Water for the mop, 200 ml or more, rides in the robot's rear drawer. Datum: robot's centre on the floor, x left, y rear.

- Bay: x ±114, from y 48; robot skin radius 158.7. Underside no lower than z 12.
- A lid closes it at z 31.4, resting on a 0.3 mm gap for joining.
- The pump, 35 x 15.4 x 13 mm, lies at (−92, 64) and must stay dry. Its two 3 mm hoses cross into the water at y 60 and 68, z 24.8. The lid brings the upper half of their passage.
- Water drips onto the mop at (±40, 72). One outlet takes a 2.4 mm hose tee, the other a hose.
- The mop hangs on 9 mm pegs at (±60, 112), tops at z 15.6, each with a 6 x 2 mm magnet in its end. Mop drag: 10 N per peg.

Sloshing and tap water, daily. 60,000 yearly.

I fill the bay's plan with a shallow ABS tray, 1.8 mm thick, which welds to its lid. A ridge 0.3 mm high runs round the rim and melts into the joint.

A wall cuts off the corner at x −64, y 83 as a dry well for the pump, with a small drain hole in case a hose leaks. What is left is about 18,900 mm² x 17.6 mm, or some 320 ml after the inner features.

The hoses pass the well's wall in half holes of 2.6 mm, at the foot of a tapered notch that the lid's tongue fills. The 3 mm hoses are squeezed tight there.

Two baffles slow the sloshing. The outlets are 1 mm holes, one under a socket for the tee and one under a nipple. Cups of 9.5 mm take the pegs and their drag, and a seat above each holds a magnet that carries the mop's weight.

The model, in CadQuery:

```python
"""Tank."""

import math
import cadquery as cq

DRAFT = 0.6  # degrees, on walls along a pull; the low bed and outlets, the drain and the magnets' seats are straight
THIN = 1.8  # small housings
COVE = 1
RIDGE, RIDGE_W, RIDGE_SLOPE = 0.3, 0.7, 40  # energy director of an ultrasonic weld
UNDER_Z = 12
BAY_X = 114
BAY_Y = 48
CASSETTE_R = 158.2
TANK_TOP = 31.4
PUMP = (-92, 64)
DRIPS, MOP_PEGS = ((-40, 72), (40, 72)), ((-60, 112), (60, 112))
MOP_PEG_D, MAGNET_D, MAGNET_T, MAGNET_Z = 9, 6, 2, 15.6  # the magnets meet at that height


def level(z):
    return cq.Workplane("XY", origin=(0, 0, z))


def rect(x0, x1, y0, y1, z0, z1, draft=DRAFT):
    """A block that has its full size at z0 and leans in toward z1."""
    return level(z0).center((x0 + x1) / 2, (y0 + y1) / 2).rect(x1 - x0, y1 - y0).extrude(z1 - z0, taper=draft)


def discs(d, places, z0, z1, draft=0):
    return level(z0).pushPoints(places).circle(d / 2).extrude(z1 - z0, taper=draft)


def tank_outline(inset, z0, z1, draft=DRAFT):
    block = rect(0.7 + inset - BAY_X, BAY_X - 0.7 - inset, BAY_Y + 0.25 + inset, 200, z0, z1, draft)
    return block.intersect(discs(2 * (CASSETTE_R - inset), [(0, 0)], z0, z1, draft))


PUMP_WALL = -64, 83  # the dry well's corner
HOSE_D, HOSE_YS, HOSE_Z = 3, (PUMP[1] - 4, PUMP[1] + 4), UNDER_Z + THIN + 11


def hose_tongue():
    """A tongue of the lid fills this notch down to the middle of the hoses; its sloping sides wedge in and weld as a shear joint."""
    foot, top = (HOSE_YS[1] - PUMP[1] + 2.6 + rise * math.tan(math.radians(30)) for rise in (0, TANK_TOP - HOSE_Z))
    return (
        cq.Workplane("YZ", origin=(PUMP_WALL[0] - THIN - 0.3, 0, 0))
        .polyline([(PUMP[1] - foot, HOSE_Z), (PUMP[1] + foot, HOSE_Z), (PUMP[1] + top, TANK_TOP), (PUMP[1] - top, TANK_TOP)])
        .close()
        .extrude(THIN + 0.6)
    )


def dry_well(near, far, end, z0, z1, draft=DRAFT):
    """The two walls around the pump's well, between two insets from their wet face; they end at an inset of the tank's outline."""
    x, y = PUMP_WALL
    along_y = rect(x - far, x - near, BAY_Y + 0.25 + end, y - near, z0, z1, draft)
    along_x = rect(0.7 + end - BAY_X, x - near, y - far, y - near, z0, z1, draft)
    return along_y.union(along_x)


def hose_glands():
    """Tank and lid each have half of these holes, which squeeze the hoses tight."""
    return (
        cq.Workplane("YZ", origin=(PUMP_WALL[0] - 3, 0, 0))
        .pushPoints([(y, HOSE_Z) for y in HOSE_YS])
        .circle((HOSE_D - 0.4) / 2)
        .extrude(4)
    )


floor, rim = UNDER_Z + THIN, TANK_TOP - RIDGE
near, far = (THIN - RIDGE_W) / 2, (THIN + RIDGE_W) / 2

tank = tank_outline(0, rim, UNDER_Z).faces("<Z").edges().chamfer(1)
tank = tank.cut(tank_outline(THIN, rim, floor))
tank = tank.union(dry_well(0, THIN, 0.7, floor, rim))
for x in (-24, 24):
    tank = tank.union(rect(x - 0.8, x + 0.8, 88, 128, floor, rim))  # baffles

# the sharp inside corners: all around the floor, and the upright ones
left, right, front = 0.7 + THIN - BAY_X, BAY_X - 0.7 - THIN, BAY_Y + 0.25 + THIN
well_x, well_y = PUMP_WALL
corners = [
    cq.Vector(x, y, (floor + rim) / 2)
    for x, y in (
        (left, front),
        (right, front),
        (well_x - THIN, front),
        (well_x, front),
        (left, well_y - THIN),
        (left, well_y),
        (well_x - THIN, well_y - THIN),
    )
]
tank = (
    tank.edges()
    .filter(lambda e: abs(e.Center().z - floor) < 1e-3 or any((e.Center() - c).Length < 0.5 for c in corners))
    .fillet(COVE)
)

# The energy director of a weld. A seam is drawn as it is laid together, on the ridge's crest; the horn sinks it by 0.2
lean = RIDGE * math.tan(math.radians(RIDGE_SLOPE))
ridge = (
    tank_outline(near, rim, TANK_TOP, RIDGE_SLOPE)
    .cut(tank_outline(far - lean, TANK_TOP, rim, RIDGE_SLOPE))
    .union(dry_well(near, far, near, rim, TANK_TOP, RIDGE_SLOPE))
)
tank = tank.union(ridge)

tank = tank.cut(discs(2, [(PUMP[0], PUMP[1] + 12)], UNDER_Z, floor))  # drains the well
tank = tank.cut(hose_tongue()).cut(hose_glands())
tank = tank.union(level(floor).pushPoints([(PUMP[0] + x, PUMP[1]) for x in (-10, 8)]).rect(1.6, 18).extrude(3))  # the pump's bed

# the outlets: a socket for the tee, and a nipple
tank = tank.union(discs(5.6, DRIPS[:1], floor, floor + 3)).union(discs(2.4, DRIPS[1:], floor, floor + 3))
tank = tank.cut(discs(2.36, DRIPS[:1], floor, floor + 3))
tank = tank.cut(discs(1, DRIPS, UNDER_Z, floor + 3))

tank = tank.union(discs(MOP_PEG_D + 3.6, MOP_PEGS, floor, MAGNET_Z + MAGNET_T + 1.4, DRAFT))
tank = tank.cut(discs(MOP_PEG_D + 0.5, MOP_PEGS, UNDER_Z, MAGNET_Z, DRAFT))
tank = tank.cut(discs(MAGNET_D + 0.15, MOP_PEGS, MAGNET_Z, MAGNET_Z + MAGNET_T))

result = tank
```
